Two water fittings pass through a side panel of a cassette washer. If one weeps, the water would run down the panel's inside and miss the drip pan. This part leads it into the pan.

- The panel is upright polypropylene sheet. Distances inward are from its inner face, heights from the floor, lengths from the machine's service face.
- The fittings' axes are at 300 and 400 mm, 185 mm high. Their bodies are up to 27 mm in diameter and reach 18 mm inward.
- The pan's side wall is 17 to 19 mm inward, with its top at 130 mm. The panel is fitted after the pan, straight inward over that wall.
- An equipment deck begins 73 mm inward.
- The panel runs from 52 to 444 mm; the panel beside it must come off freely.
- Deionised water up to 60 °C, with no pressure. Nothing may rust.
- 30 a year.

Weeping water has to cross a gap of 19 mm between panel and pan, so the part is a small sloping roof on the panel. I make it of polypropylene, which can be hot-gas welded to the panel in a watertight seam. At 30 a year a bevelled strip, sawn to length, needs no mould.

The strip is 190 mm long, from 250 to 440 mm, so it passes the fittings' axes by 50 and 40 mm and stops short of the next panel. It reaches 36 mm inward, 17 mm past the pan's wall.

Its top starts at 160 mm, under the fittings, and falls 17 mm over the 36, about 25 degrees, so drops don't stay on it. At the panel it is 16 mm thick, which gives two well-spaced weld seams; the edge is 3 mm. The underside falls inward as well, by 4 mm, so water can't creep back to the panel. Its lowest point is 140 mm, which passes over the pan's wall with 10 mm to spare.

The part in OpenSCAD (millimetres):

```openscad
// Drip apron. Welded along the panel under both water bulkheads; it sheds into the pan.
// The origin is on the panel's inner face, 160 above the floor and 250 from the service face; x points inward, z up.

$fn = 96;

APRON = [[0, 0], [0, -16], [36, -20], [36, -17]];
APRON_Y = [250, 440];

// Extrudes an outline drawn in x, z from start to end along y.
module prism(points, start, end) {
    translate([0, end, 0])
        rotate([90, 0, 0])
            linear_extrude(height = end - start)
                polygon(points);
}

prism(APRON, 0, APRON_Y[1] - APRON_Y[0]);
```
